- Carriage and ball nut in one. Heights are from the machine plate, the rest from the block's centre.
- Load: 8 kg, 60 mm off centre; 450 N thrust; 300 mm/s.
- Rail: channel 24.2 wide, floor at 5; a trough along its middle, 11.5 wide at the floor and down to 3.4, clears the return tube and its clamp. Guide balls, 2 mm, run 11.8 out, 10 up, and return 8 out.
- Screw: 8 mm, right-hand 5 mm lead, axis 13.5 up; 1.5 mm balls on an 8.2 mm pitch circle, 2.5 turns loaded.
- Return tube: 3.4 mm, from below, 1.9 proud; legs at (-6.54, 4.1) and (6.54, -4.1). Its clamp has two M2 screws 26 apart.
- End caps: M2 screws 8 out, 16.5 up; 1.45 mm pegs, 1.5 long, 9.5 out, 13.3 up.
- Tool: four M3, 18 along, 16 across.
- Sides: flag on two M2, 9 apart, 16.4 up; opposite, an M3 grease nipple, 2 along, 16.8 up.
- Length: 50 at most.
- 3,000 a year.

Guide and nut must share one line, so both are cut in one piece and the guide tracks are ground from the nut's bore. Nothing between them is left to align at the bench.

Balls need a hard surface and the screws need soft threads. 16MnCr5 is milled and bored soft, then case hardened with its threads plugged. The nut is lapped, and the top and tracks are ground.

- **Length, 33 mm:** about 15 balls per side carry load. With 8 kg 60 mm ahead, the worst carries about 30 N vertically; as the tracks touch it at 45 degrees, they press it with about 42 N.
- **Section, 23 x 14 mm:** 0.6 mm clear of each wall and 1 mm above the floor.
- **Nut:** 8.5 mm bore. The groove runs right through into a 10 mm pocket at each end, where tool and lap run out and grease collects.
- **Ball returns:** straight 2.3 mm bores, drilled from both ends, with coned mouths. A diagonal slot underneath seats the tube.
- **Tool threads:** 4.5 mm deep; their drill points stop 2.6 mm above the return bores.
- **Grease:** a 1.6 mm hole leads from the nipple into the nut.

The model, in FreeCAD:

```python
"""Block."""

import math

import FreeCAD as App
import Part
from FreeCAD import Vector

ROOT_R = 0.5
GUIDE_BALL = 2
RACE_Y, RACE_Z = 11.8, 10
RACE_R, LEAD_IN = 1.04, 2.6  # arcs of the gothic arch; coned mouths lead the balls into block and rail
RETURN_Y, RETURN_D = 8, 2.3
RACES, RETURNS = [(-RACE_Y, RACE_Z), (RACE_Y, RACE_Z)], [(-RETURN_Y, RACE_Z), (RETURN_Y, RACE_Z)]
AXIS_Z = 13.5
LEAD = 5
PITCH_R = 4.1
TURNS = 2.5
GROOVE_R, GROOVE_FLANK = 0.82, 0.76  # the gothic arch in a plane through the axis, where the lead widens it
NUT_BORE, POCKET_D, POCKET_DEPTH = 8.5, 10, 6
TRACK_X, PICK_UP, HELIX_SLOPE = TURNS * LEAD / 2, 1.5, LEAD / (2 * math.pi * PITCH_R)  # the return follows the lead angle for PICK_UP
LEG_X = TRACK_X + PICK_UP * HELIX_SLOPE
TUBE_SPAN, TUBE_SKEW = 2 * math.hypot(LEG_X, PITCH_R), math.degrees(math.atan2(PITCH_R, LEG_X))
TUBE_D = 3.4
TUBE_SEAT = 3.5
TUBE_Z = 5.8
BLOCK_L, BLOCK_W, BLOCK_BOTTOM, BLOCK_TOP = 33, 23, 6, 20
TABLE_X, TABLE_Y, TABLE_THREAD = 18, 16, 4.5  # four M3 for the load
CAP_HOLES = [(-8, 16.5), (8, 16.5)]
CAP_THREAD = 4
PEGS = [(-9.5, 13.3), (9.5, 13.3)]
PEG_L = 1.5
PEG_HOLE = 1.6
CLAMP_HOLES = 26
TUBE_PROUD = BLOCK_BOTTOM - TUBE_Z + TUBE_D / 2
FLAG_HOLES = 9
FLAG_HOLE_Z = 16.4
NIPPLE_X = 2
NIPPLE_Z = 16.8
NIPPLE_THREAD = 3
GREASE_D = 1.6
GREASE_WAY = 9.5
PITCH = {2: 0.4, 2.5: 0.45, 3: 0.5}


def slope(angle):
    return math.tan(math.radians(angle))


def along_rail(shape):
    """Turn x to y, y to z and z to x."""
    return shape.rotated(Vector(0, 0, 0), Vector(1, 1, 1), 120)


def blind_hole(d, depth, mouth, way):
    """A drilled hole from mouth along the unit vector way."""
    drill = Part.makeCylinder(d / 2, depth, mouth, way)
    return drill.fuse(Part.makeCone(d / 2, 0, 0.3 * d, mouth + way * depth, way))


def drill_depth(size, thread):
    return thread + 2 * PITCH[size]


def tapped_hole(size, thread, mouth, way):
    core = blind_hole(size - PITCH[size], drill_depth(size, thread), mouth, way)
    return Part.makeCylinder(size / 2, thread, mouth, way).fuse(core)


def gothic_arch(flank, radius):
    """Four arcs round a ball: they touch it at 45 degrees, flank from its centre, and leave it no play."""
    shift = (radius - flank) / math.sqrt(2)
    tip = math.sqrt(radius**2 - shift**2) - shift
    tips = [Vector(tip, 0, 0), Vector(0, -tip, 0), Vector(-tip, 0, 0), Vector(0, tip, 0)]
    arcs = []
    for start, end in zip(tips, tips[1:] + tips[:1]):
        touch = (start + end) * (flank / (start + end).Length)
        arcs.append(Part.Arc(start, touch, end).toShape())
    return Part.Wire(arcs)


def ball_groove(start, turns):
    """Turns of the right-hand groove about the x axis, which crosses +y at start."""
    path = Part.Wire(Part.makeHelix(LEAD, LEAD, PITCH_R).Edges)
    section = gothic_arch(GROOVE_FLANK, GROOVE_R)
    section = section.rotated(Vector(0, 0, 0), Vector(1, 0, 0), 90).translated(Vector(PITCH_R, 0, 0))
    sweep = Part.BRepOffsetAPI.MakePipeShell(path)
    sweep.setBiNormalMode(Vector(0, 0, 1))  # keeps the section in a plane through the axis
    sweep.add(section)
    sweep.build()
    sweep.makeSolid()
    turn = along_rail(sweep.shape())
    return [turn.translated(Vector(start + i * LEAD, 0, 0)) for i in range(turns)]


grooves = [turn.translated(Vector(0, 0, AXIS_Z)) for turn in ball_groove(-TRACK_X - 2 * LEAD, 6)]

# the section lies in XY until the block is turned along the rail
block = Part.makeBox(BLOCK_W, BLOCK_TOP - BLOCK_BOTTOM, BLOCK_L, Vector(-BLOCK_W / 2, BLOCK_BOTTOM, -BLOCK_L / 2))
race = Part.Face(gothic_arch(GUIDE_BALL / 2, RACE_R)).extrude(Vector(0, 0, BLOCK_L))
bores = [race.translated(Vector(y, z, -BLOCK_L / 2)) for y, z in RACES]
for d, places in ((NUT_BORE, [(0, AXIS_Z)]), (RETURN_D, RETURNS)):
    for y, z in places:
        bores.append(Part.makeCylinder(d / 2, BLOCK_L, Vector(y, z, -BLOCK_L / 2)))
block = along_rail(block.cut(bores))

for side in (-1, 1):
    x, way = side * BLOCK_L / 2, Vector(-side, 0, 0)
    # grease pockets
    holes = [Part.makeCylinder(POCKET_D / 2, POCKET_DEPTH, Vector(x, 0, AXIS_Z), way)]
    holes += [tapped_hole(2, CAP_THREAD, Vector(x, y, z), way) for y, z in CAP_HOLES]
    holes += [blind_hole(PEG_HOLE, PEG_L + 0.5, Vector(x, y, z), way) for y, z in PEGS]
    for y, z in RACES + RETURNS:
        holes.append(Part.makeCone(LEAD_IN / 2, 0, LEAD_IN / 2 / slope(30), Vector(x, y, z), way))
    block = block.cut(holes)

block = block.cut(grooves)

# seat of the return tube
seat_depth = TUBE_D - TUBE_PROUD
seat = Part.makeBox(TUBE_SPAN, TUBE_SEAT, seat_depth, Vector(-TUBE_SPAN / 2, -TUBE_SEAT / 2, 0))
roots = [e for e in seat.Edges if e.CenterOfMass.z > seat_depth - 1e-6 and e.Length > TUBE_SEAT + 1e-6]
seat = seat.makeFillet(ROOT_R, roots)
seat = seat.rotated(Vector(0, 0, 0), Vector(0, 0, 1), -TUBE_SKEW).translated(Vector(0, 0, BLOCK_BOTTOM))
block = block.cut(seat)
legs = [Part.makeCylinder(TUBE_SEAT / 2, AXIS_Z, Vector(x, y, 0)) for x, y in ((-LEG_X, PITCH_R), (LEG_X, -PITCH_R))]
block = block.cut(legs)

# M2, through to the pockets
block = block.cut([Part.makeCylinder(1, AXIS_Z, Vector(x, 0, 0)) for x in (-CLAMP_HOLES / 2, CLAMP_HOLES / 2)])

down = Vector(0, 0, -1)
block = block.cut([
    tapped_hole(3, TABLE_THREAD, Vector(x, y, BLOCK_TOP), down)
    for x in (-TABLE_X / 2, TABLE_X / 2)
    for y in (-TABLE_Y / 2, TABLE_Y / 2)
])
block = block.cut([
    tapped_hole(2, CAP_THREAD, Vector(x, -BLOCK_W / 2, FLAG_HOLE_Z), Vector(0, 1, 0))
    for x in (-FLAG_HOLES / 2, FLAG_HOLES / 2)
])
nipple = Vector(NIPPLE_X, BLOCK_W / 2, NIPPLE_Z)
block = block.cut(tapped_hole(3, NIPPLE_THREAD + 1, nipple, Vector(0, -1, 0)))
block = block.cut(blind_hole(GREASE_D, GREASE_WAY, nipple, Vector(0, -1, 0)))

result = block
Part.show(result)
```
